- One of two upright sides, 22 mm apart, that hold and shield a quadcopter's pilot camera. It takes the first knock in a nose-down landing.
- Datum: y aft along the craft, z up from the base plate's top face, in mm.
- Base plate: 3 thick, slot 2.2 x 12.6 centred at y = -93.5.
- Roof: underside at z = 36, 2 thick, slots 2.2 wide centred at y = -104.5 (4.5 long) and -90.3 (7.1 long). Both plates end at y = -108.2.
- Two tie bars between the sides take M2 screws at (-111.7, 35.3) and (-114.3, -1.2).
- A camera holder fills an opening with corners (-106.2, 28), (-124.8, 14.2), (-116.7, 7.7) and (-106.2, 6); radii 3, 3, 12 and 3.
- Ground at z = -4.65.
- 600 a year.

The cheek is flat and has to flex in a knock without staying bent, so I rout it from 2 mm glass-epoxy.

It needs no screws to the plates. One tab drops into the base plate and two rise into the roof, each as deep as its plate is thick. The edges beside them, 36 mm apart, meet the plates. A cutter can't leave a sharp inside corner, so 1.25 mm radius reliefs beside the tabs let those edges seat fully.

Ahead of the plates the nose reaches y = -128 and spreads above the roof and below the base plate, down to just over the ground. It therefore meets an obstacle before the plates do.

Tie bar holes of 2.2 mm sit above and below the camera opening. Two windows behind that opening save weight. The outline works on either side of the craft.

CAD program (FreeCAD, mm):

```python
"""Camera cheek, drawn flat: x here is the brief's y (aft), y is its z (up), and the thickness runs along z."""

import math
import FreeCAD as App
import Part
from FreeCAD import Vector

BASE_T = 3
TOP_T = 2
CHEEK_T = 2
POST_H = 36
CORNER_R = 1.25  # radius of the corner reliefs, for a 2 mm cutter
M2_HOLE = 2.2
NOSE_Y = -108.2
BARS = [(-111.7, 35.3), (-114.3, -1.2)]
CHEEK_STEP, CHEEK_REAR = NOSE_Y - 0.2, -83
CHEEK_NOSE = [(CHEEK_STEP, 38.8, 1.5), (-115.8, 38.8, 6), (-120.5, 33.6, 8), (-128, 14, 12), (-128.6, 7.8, 4),
              (-116.5, -4.6, 4), (-110.8, -4.6, 3), (CHEEK_STEP, -2.3, 1)]
TOP_TABS = [(CHEEK_STEP + 2 * CORNER_R, -103), (-93, -87.5)]
BASE_TABS = [(-99, -88)]
TAB_R = 0.5
CHEEK_WINDOWS = [[(-102.5, 7.5, 2), (-96, 6, 2), (-91.5, 9, 2), (-91.5, 18, 2), (-102.5, 19.5, 2)],
                 [(-102, 24.5, 2), (-92, 23.5, 2), (-92, 31, 2), (-102, 31, 2)]]
LENS_BACK = -106.2
LENS_OPENING = [(LENS_BACK, 28, 3), (-124.8, 14.2, 3), (-116.7, 7.7, 12), (LENS_BACK, 6, 3)]


def outline(corners):
    """Face within counterclockwise corners (x, y, radius); a negative radius starts a half-round relief."""
    points = [Vector(c[0], c[1], 0) for c in corners]
    radii = [c[2] if len(c) > 2 else 0 for c in corners]
    count = len(points)
    arcs = []
    for i, (point, radius) in enumerate(zip(points, radii)):
        if radius > 0:
            before = (points[i - 1] - point).normalize()
            after = (points[(i + 1) % count] - point).normalize()
            half = before.getAngle(after) / 2
            setback = radius / math.tan(half)
            middle = point + (before + after).normalize() * (radius / math.sin(half) - radius)
            arcs.append((point + before * setback, middle, point + after * setback))
        else:
            arcs.append((point, point, point))

    edges = []
    for i, radius in enumerate(radii):
        if radius > 0:
            edges.append(Part.Arc(*arcs[i]).toShape())
        start, end = arcs[i][2], arcs[(i + 1) % count][0]
        if radius < 0:
            along = end - start
            middle = (start + end) * 0.5 + Vector(-along.y, along.x, 0) * 0.5
            edges.append(Part.Arc(start, middle, end).toShape())
        else:
            edges.append(Part.LineSegment(start, end).toShape())
    return Part.Face(Part.Wire(edges))


def tab(start, end, edge, reach):
    """Corners of a tab with a corner relief on each side, going from start to end."""
    relief = math.copysign(2 * CORNER_R, end - start)
    return [(start - relief, edge, -CORNER_R), (start, edge),
            (start, edge + reach, TAB_R), (end, edge + reach, TAB_R),
            (end, edge, -CORNER_R), (end + relief, edge)]


corners = CHEEK_NOSE + [(CHEEK_STEP, 0, -CORNER_R), (CHEEK_STEP + 2 * CORNER_R, 0)]
for start, end in BASE_TABS:
    corners += tab(start, end, 0, -BASE_T)
corners += [(CHEEK_REAR, 0, 1), (CHEEK_REAR, POST_H, 1)]
for start, end in reversed(TOP_TABS):
    corners += tab(end, start, POST_H, TOP_T)

thickness = Vector(0, 0, CHEEK_T)
result = outline(corners).extrude(thickness)
for window in [LENS_OPENING, *CHEEK_WINDOWS]:
    result = result.cut(outline(window).extrude(thickness))
for x, y in BARS:
    result = result.cut(Part.makeCylinder(M2_HOLE / 2, CHEEK_T, Vector(x, y, 0)))

Part.show(result)
```
